A pipe grab hangs under a beam from four bolts. This piece joins the grab's body to the beam.

- Above: the beam's flat flange, 38.1 mm thick and 406.4 mm wide. M24 × 70 bolts come down through it on 3.2 mm lock washers, at x = ±140 and y = ±130 mm from the grab's centre.
- Below: two upright cheeks, 25.4 mm thick and 500 mm wide at the top, are welded on. Their inner faces are at y = ±246 mm. Two ribs run between them.
- There is no access for nuts once the jaws are in.
- Load from the pipe: 78.5 kN, or 157 kN in a seaway.
- Eight a year, for use in seawater.

With no room for nuts, the bolts screw into the piece itself. Each bolt has 70 − 38.1 − 3.2 = 28.7 mm left below the flange, so a 25.4 mm plate gives a full thread of just over one diameter.

The plate is 500 × 543 mm, which brings its ends flush with the cheeks' outer faces. Between bolts and cheeks it bends: half of 157 kN at 129 mm is 10.1 kNm. Across the 452 mm left between the holes, that gives about 208 MPa at double load. S355 of this thickness yields at 345 MPa, and the ribs' help isn't counted.

It is plasma cut as a plain rectangle, which welds well to the cheeks. The four M24 threads are tapped after welding, so that the weld's pull doesn't shift them from the flange's holes.

The part in CadQuery (millimetres):

```python
"""Grab saddle."""

import math
import cadquery as cq

T3 = 3.04
T25 = 25.4
T38 = 38.1
T76 = 76.2
END_PLAY = 1
GRAB_BOLT_X = 140
GRAB_BOLT_PITCH = 260
PIVOT_BUSH_FLANGE = (110, 4.5)
SADDLE_X = 250
LEVER_GAP = 62
LINK_T = T76
TIMING_BUSH_FLANGE = (88, 4)
TIMING_HALF = (LINK_T + END_PLAY) / 2 + TIMING_BUSH_FLANGE[1] + T25  # to the timing lugs' outer faces
TINE_GAP, JAW_FILLET = 18, 12  # the gap takes the weldments' lean, and the fillets on both faces of every tine and lug
INNER_TINE = TIMING_HALF + LEVER_GAP
OUTER_TINE = INNER_TINE + T38 + TINE_GAP
JAW_FACES = (-INNER_TINE - T38, OUTER_TINE + T38)
HUB_HALF = math.ceil(JAW_FACES[1] + JAW_FILLET + 1.5)
CHEEK_Y = HUB_HALF + PIVOT_BUSH_FLANGE[1] + END_PLAY / 2 + T3  # with a shim at each end of the hub


result = (
    cq.Workplane("XY")
    .box(2 * SADDLE_X, 2 * (CHEEK_Y + T25), T25, centered=(True, True, False))
    .faces(">Z")
    .workplane(origin=(0, 0, T25))
    .rarray(2 * GRAB_BOLT_X, GRAB_BOLT_PITCH, 2, 2)
    .hole(24)
)
```
